Two gear motors drive a toy tank, and each needs a holder on the chassis, 40,000 a year in all. The gearbox is 18.8 mm wide and 22.4 mm high and stands on the flat chassis.

Datum: chassis surface, under the gearbox's middle line. Four screw holes lie 12.5 mm to each side and 2.5 mm ahead and behind. The screws are 2.3 mm tapping screws, 8 mm long, with 3.8 mm heads; the chassis is 3 mm thick and takes the thread.

The track pulls the motor rearward with 4.3 N at stall. With the screws loose, the motor must slide lengthwise, because that sets the track's slack; tightened, it must stay put.

On the outer side a track passes 17 mm from the middle line. Ahead, a turning hub comes within 10 mm of the datum. Children use a screwdriver only. Our moulds have no slides.

The motor has to slide and then hold, so I grip it by friction: a saddle over the gearbox that presses it on the chassis. With a friction of 0.3 on two faces, 4.3 N needs 4.3 / (2 × 0.3) = 7 N of pressure, which four screws give easily.

The feet end 2.7 mm above the chassis. The screws therefore always press on the gearbox and never run out of travel. The feet are 1.6 mm thick, so 3.7 mm of each screw is left for the chassis, enough to thread its whole 3 mm.

It is an ABS moulding, 15 mm long, so it stays short of the hub ahead. The top is 2 mm thick and the legs 1.2 mm, with 1.5 mm ribs along their edges that flare out to the feet. Over the feet it is 30.5 mm wide, 1.7 mm clear of the track.

Under its top the saddle is 19.0 mm wide inside, which leaves the gearbox 0.1 mm of play on each side to slide. At 18.8 mm, just the gearbox's width, one moulded 0.1 mm narrow would grip the motor even with the screws loose; from 19.0 mm, such a one still has 0.1 mm of play in all. The way for the screws' heads cuts a little into the legs and leaves them 0.9 mm thick there.

The legs' inner edges carry a tapering bevel, where the mould's halves meet at a lean of 3.5 degrees. The top has a waist and a pattern of small holes.

The part in CadQuery (millimetres):

```python
"""Motor clamp."""

import math
import cadquery as cq

DRAFT = 0.6                                   # degrees, on the deep walls of the mouldings
SLOPE = math.tan(math.radians(DRAFT))
GRID = 5
PLATE_HOLE = 1.8                              # pilot for the 2.3 tapping screws
BOX_H = 22.4
BOX_T = 18.8
CLAMP_L, CLAMP_TOP, CLAMP_WALL, CLAMP_RIB, CLAMP_W = 15, 2, 1.2, 1.5, 23
CLAMP_GAP, CLAMP_FOOT, CLAMP_OVER_FEET, CLAMP_FLARE = 2.7, 1.6, 30.5, 13
CLAMP_SPAN = 5 * GRID                         # between the screws of the two feet
CLAMP_PLAY = 0.1                              # on each side of the gearbox, which slides until the screws are tight
CLAMP_WAIST, CLAMP_WAIST_L, CLAMP_CENTRE_HOLE = 1.3, 9, 4
CLAMP_SUNK_Y, CLAMP_SUNK_D = 7.6, 3.2
CLAMP_SHUT_OFF = 3.5                          # lean of the edges of the opening between the legs, where the mould's halves meet
CLAMP_BEVEL = (BOX_H - CLAMP_GAP) * (math.tan(math.radians(CLAMP_SHUT_OFF)) - SLOPE)
SCREW_HEAD = 3.8
SCREW_CLEAR = 2.5

top, foot = BOX_H + CLAMP_TOP, CLAMP_GAP + CLAMP_FOOT
inner = BOX_T / 2 + CLAMP_PLAY
lean = lambda z: SLOPE * (BOX_H - z)

clamp = (                                                         # saddle with its flared edge ribs
    cq.Workplane("YZ")
    .moveTo(0, BOX_H)
    .lineTo(inner, BOX_H)
    .lineTo(inner + lean(CLAMP_GAP), CLAMP_GAP)
    .lineTo(CLAMP_OVER_FEET / 2, CLAMP_GAP)
    .lineTo(CLAMP_OVER_FEET / 2, foot)
    .radiusArc((CLAMP_W / 2 + lean(CLAMP_FLARE), CLAMP_FLARE), 2 * CLAMP_FLARE)
    .lineTo(CLAMP_W / 2 + lean(top), top)
    .lineTo(0, top)
    .mirrorY()
    .extrude(CLAMP_L, both=True)
)
ends = (                                                          # drafted ends
    cq.Workplane("XY", origin=(0, 0, CLAMP_GAP))
    .rect(CLAMP_L, 2 * CLAMP_OVER_FEET)
    .extrude(top, taper=DRAFT)
)
clamp = clamp.intersect(ends)

for end, side in ((1, 1), (1, -1), (-1, 1), (-1, -1)):            # a bevel on each inner edge of the legs runs out under the top
    x, y = end * CLAMP_L / 2, side * (inner + lean(CLAMP_GAP))
    base = [
        cq.Vector(x + CLAMP_BEVEL, y, CLAMP_GAP),
        cq.Vector(x, y + CLAMP_BEVEL, CLAMP_GAP),
        cq.Vector(x - CLAMP_BEVEL, y, CLAMP_GAP),
        cq.Vector(x, y - CLAMP_BEVEL, CLAMP_GAP),
    ]
    tip = cq.Vector(end * (CLAMP_L / 2 - lean(CLAMP_GAP)), side * inner, BOX_H)
    outlines = [base] + [[base[i - 1], base[i], tip] for i in range(4)]
    faces = [cq.Face.makeFromWires(cq.Wire.makePolygon(points, close=True)) for points in outlines]
    bevel = cq.Solid.makeSolid(cq.Shell.makeShell(faces))
    clamp = clamp.cut(cq.Workplane(obj=bevel))

for side in (1, -1):                                              # pockets over the feet
    pocket = (
        cq.Workplane("XY", origin=(0, side * (inner + CLAMP_WALL + lean(foot) + GRID), foot))
        .rect(CLAMP_L - 2 * CLAMP_RIB, 2 * GRID)
        .workplane(offset=top)
        .rect(CLAMP_L - 2 * CLAMP_RIB + 2 * SLOPE * top, 2 * GRID + 2 * SLOPE * top)
        .loft(ruled=True)
    )
    clamp = clamp.cut(pocket)

waist = (CLAMP_WAIST_L ** 2 / 4 + CLAMP_WAIST ** 2) / (2 * CLAMP_WAIST)
clamp = (
    clamp.copyWorkplane(cq.Workplane("XY", origin=(0, 0, top)))
    .rarray(CLAMP_L + 2 * (waist - CLAMP_WAIST), 1, 2, 1)
    .hole(2 * waist, CLAMP_TOP)
    .pushPoints([(0, 0)])
    .hole(CLAMP_CENTRE_HOLE, CLAMP_TOP)
    .rarray(GRID, 2 * GRID, 3, 2)
    .hole(PLATE_HOLE - 0.2, CLAMP_TOP)
    .rarray(GRID, 2 * CLAMP_SUNK_Y, 2, 2)
    .cboreHole(PLATE_HOLE, CLAMP_SUNK_D, CLAMP_TOP / 2, CLAMP_TOP)
)

clamp = (
    clamp.copyWorkplane(cq.Workplane("XY", origin=(0, 0, foot)))
    .rarray(GRID, CLAMP_SPAN, 2, 2)
    .hole(SCREW_CLEAR, CLAMP_FOOT)
)
way = cq.Solid.makeCone(SCREW_HEAD / 2, SCREW_HEAD / 2 + SLOPE * top, top)   # way for the screws' heads
ways = (
    cq.Workplane("XY", origin=(0, 0, foot))
    .rarray(GRID, CLAMP_SPAN, 2, 2)
    .eachpoint(lambda loc: way.moved(loc), True)
)
clamp = clamp.cut(ways)

result = clamp
```
